The lower end of a gantry's bridge stands partly on two inner posts. Design the post itself; the plates at its ends exist.

Datum: the middle of the post's foot, on top of a level plate 120 mm across the machine and 132 mm along it. The head flange's underside is level too, 1,195 mm higher, and its middle lies 77 mm further toward the machine's centre. The flange is 120 × 132 mm, turned the same way, with four M12 bolts at ±32 mm across and ±50 mm along. A spanner has to reach their nuts or heads beside the post. Both plates are welded on. An upright plate is then welded to the foot plate's outer edge, 58 mm from the datum and 80 mm high. Its four M12 bolts, at ±50 mm along and 30 and 62 mm up, have their heads on the post's side.

Load: allow 5 kN downward, which covers the bridge's weight and some racking. The post should be stiffest across the machine, where the brush unit pushes. Outdoors, painted. 80 a year.

The flange's bolts decide the section. Their axes are 50 mm from the middle, so a post 60 mm wide along the machine leaves 20 mm between its side and each axis, room for an M12 head and a spanner. The upright's bolts get the same 20 mm. Across the machine no bolt is in the way, and there I want stiffness, so the tube is 110 mm deep. At the foot that leaves only 3 mm to the upright, so this side of the post is welded to the foot plate before the upright goes on.

I take S235 box tube of 110 × 60 × 4 mm. With about 1,250 mm² of section, 5 kN gives only 4 MPa of compression. The head stands 77 mm aside of the foot, which at worst adds 385 N·m of bending. Over a section modulus of about 36,000 mm³ that is 11 MPa, so 15 MPa in all, far below the steel's 235.

The post leans, since its head is 77 mm further in over 1,195 mm of height. That is 3.7 degrees, and an axis length of 1,197 mm. Both ends are sawn at that angle, parallel to each other, so the level plates sit flat on them without packing. Two saw cuts make the part.

The part in build123d (millimetres):

```python
"""Short inner post. It is drawn lying down: its axis runs along x from the middle of its foot at the origin, and its 110 mm depth lies along y, with +y on the side of the machine's centre."""

import math
from collections import namedtuple
from build123d import *

def sin(a):
    return math.sin(math.radians(a))


def cos(a):
    return math.cos(math.radians(a))


def heading(dx, dy):
    return math.degrees(math.atan2(dy, dx))


Member = namedtuple("Member", "section length start end place")


def member(section, a, b, cut_a=None, cut_b=None):
    """A tube whose axis runs from a to b in a plane. Its ends are sawn along lines at the angles cut_a and cut_b, or square."""
    angle = heading(b[0] - a[0], b[1] - a[1])
    start, end = [0 if cut is None else (angle - cut) % 180 - 90 for cut in (cut_a, cut_b)]
    return Member(section, math.dist(a, b), start, end, Location((*a, 0), (0, 0, angle)))


POST = (110, 60, 4, 6)
CHORD = (100, 60, 4, 6)
LEG_X = 2825
V_HALF = 95
FLANGE_T = 10
SHOE_Z = 1225
SHORT_JOINT_Z = 2500
INNER_FOOT = (LEG_X - V_HALF - FLANGE_T - 58, SHOE_Z + FLANGE_T)
SHORT_INNER_TOP = (2585, SHORT_JOINT_Z - CHORD[0] / 2 - 2 * FLANGE_T)
SHORT_INNER = member(POST, INNER_FOOT, SHORT_INNER_TOP, 0, 0)
m = SHORT_INNER

depth, width, wall, radius = m.section
with BuildPart() as tube:
    with BuildSketch(Plane.YZ.offset(-depth)):
        RectangleRounded(depth, width, radius)
        if radius > wall:
            RectangleRounded(depth - 2 * wall, width - 2 * wall, radius - wall, mode=Mode.SUBTRACT)
        else:
            Rectangle(depth - 2 * wall, width - 2 * wall, mode=Mode.SUBTRACT)
    extrude(amount=m.length + 2 * depth)
    split(bisect_by=Plane((0, 0, 0), z_dir=(cos(m.start), -sin(m.start), 0)), keep=Keep.TOP)
    split(bisect_by=Plane((m.length, 0, 0), z_dir=(cos(m.end), -sin(m.end), 0)), keep=Keep.BOTTOM)

result = tube.part
```
